- At the end of a MIG torch's neck, this part holds the contact tip and the nozzle's insulator, passes current to the tip and lets the gas out round it.
- Datum: the neck's end face; levels count forward.
- Neck: copper tube, 15.9 mm outside and 9.9 mm bore.
- Insulator: ceramic, with an M14x1 internal thread, from +2 to +20 mm.
- Contact tip: M6 with 7 mm of thread, its shoulder at +34 mm. It is changed often.
- Wire liner: 4 mm across, running through the middle to +27 mm.
- Gas: comes up the neck round the liner at 0.2 bar and must leave ahead of the insulator, inside a 19 mm nozzle bore.
- Current: 250 A, close to the arc.
- 1,000 a year.

Current, gas and wire share one small part. Brass C360 conducts well enough, cuts clean threads and can be brazed to the copper neck. It is turned from bar.

A spigot 10 mm long centres it in the neck, and a 2 mm collar lands on the neck's end. The M14x1 thread follows, with a relief groove behind it so that the insulator screws right home.

A 6.8 mm bore leaves 24 mm² round the liner for gas. One 2.5 mm cross-hole at 22.5 mm gives two outlets, 10 mm² together, just ahead of the ceramic. Beyond them the bore narrows to 5 mm, which guides the liner to the tip.

The weakest section for current is at the cross-hole: about 48 mm² is left of the 11 mm nose, or 5 A/mm² at 250 A. The M6 thread is 9 mm deep for the tip's 7 mm.

CAD program (CadQuery, mm):

```python
"""Tip holder."""

import cadquery as cq

NECK_TUBE_D = 15.875
NECK_WALL = 3
HOLDER_LENGTH = 34
INSULATOR_LENGTH = 18

NECK_BORE = NECK_TUBE_D - 2 * NECK_WALL
SPIGOT_R = (NECK_BORE - 0.1) / 2
SHOULDER = 2 + INSULATOR_LENGTH

# outside of the holder, with its relief and chamfers: (radius, level)
TIP_HOLDER = [
    (0, -10),
    (SPIGOT_R - 0.5, -10),
    (SPIGOT_R, -9.5),
    (SPIGOT_R, 0),
    (NECK_TUBE_D / 2, 0),
    (NECK_TUBE_D / 2, 2),
    (12.4 / 2, 2),
    (12.4 / 2, 4),
    (7, 4),
    (7, SHOULDER - 1),
    (6, SHOULDER),
    (5.5, SHOULDER),
    (5.5, HOLDER_LENGTH - 1),
    (4.5, HOLDER_LENGTH),
    (0, HOLDER_LENGTH),
]

# the gas passes round the liner
GAS_D = 6.8
GAS_END = INSULATOR_LENGTH + 5.8
gas_bore = (
    cq.Workplane("XZ")
    .polyline([(0, -10), (GAS_D / 2, -10), (GAS_D / 2, GAS_END), (0, GAS_END + 0.3 * GAS_D)])
    .close()
    .revolve(360, (0, 0), (0, 1))
)

# cross hole that lets the gas out
gas_outlet = (
    cq.Workplane("YZ", origin=(0, 0, INSULATOR_LENGTH + 4.5))
    .circle(2.5 / 2)
    .extrude(10, both=True)
)

result = (
    cq.Workplane("XZ")
    .polyline(TIP_HOLDER)
    .close()
    .revolve(360, (0, 0), (0, 1))
    # M6 thread for the tip, over its core hole
    .faces(">Z")
    .workplane(origin=(0, 0, HOLDER_LENGTH))
    .cboreHole(5, 6, 9)
    .cut(gas_bore)
    .cut(gas_outlet)
)
```
